Each drive unit of a window cleaning robot reaches down through an opening in the chassis floor, into the space that a fan keeps 3 kPa below the room. Air must not leak in round the unit.

What is fixed:
- The opening is 122.8 x 32.3 mm, with corners of R0.8.
- The unit has a ledge all round that overlaps the floor by at least 4 mm beyond the opening.
- Screws on separate posts hold the unit, so that the gap between floor and ledge is 2.7 mm. It can vary by a few tenths, as both faces are large mouldings.
- The screws should not have to fight the seal.
- Water and cleaning agent get at it.
- It stays in place on the chassis while the unit is lowered in.
- 60,000 are needed a year.

A rubber profile would need a groove and a lot of force to follow two large mouldings. Soft closed-cell foam follows them easily and doesn't soak up water.

The sheet is 4 mm thick and is squeezed to the gap of 2.7 mm, by about a third. If the gap grows by 0.3 mm, a quarter of the thickness is still squeezed.

The ring's inner edge matches the opening, 122.8 x 32.3 mm. It is 4 mm wide all round, as wide as the ledge is sure to cover, which makes it 130.8 x 40.3 mm outside. The pressure can't push so wide a ring inward: 3 kPa on a height of 2.7 mm is only 0.008 N per millimetre of length, and glue on the chassis holds it as well.

A flat ring of one thickness is cut with a steel-rule die in one stroke. The die costs little, and the outline needs no finer tolerance than it gives.

CAD program (CadQuery, mm):

```python
"""Track gasket."""

import cadquery as cq

GASKET_T = 4
TRACK_Y = 65
AXLE_X = 37.5
WELL_R = 21.5
COVER_Z = -10.5
FRAME_Z = 17
PLATE = 2
FRAME_BACK = FRAME_Z + PLATE
LEDGE_W = 4.4


def oblong(x0, x1, y0, y1, r, thickness):
    return (
        cq.Workplane("XY")
        .center((x0 + x1) / 2, (y0 + y1) / 2)
        .rect(abs(x1 - x0), abs(y1 - y0))
        .extrude(thickness)
        .edges("|Z")
        .fillet(r)
    )


def track_opening(thickness, grow=0.0):
    """In the chassis, for the left track."""
    half = AXLE_X + WELL_R + PLATE + 0.4 + grow
    return oblong(
        -half,
        half,
        TRACK_Y + COVER_Z - PLATE - 0.4 - grow,
        TRACK_Y + FRAME_BACK + 0.4 + grow,
        0.8 + grow,
        thickness,
    )


result = track_opening(GASKET_T, LEDGE_W - 0.4).cut(track_opening(GASKET_T))
```
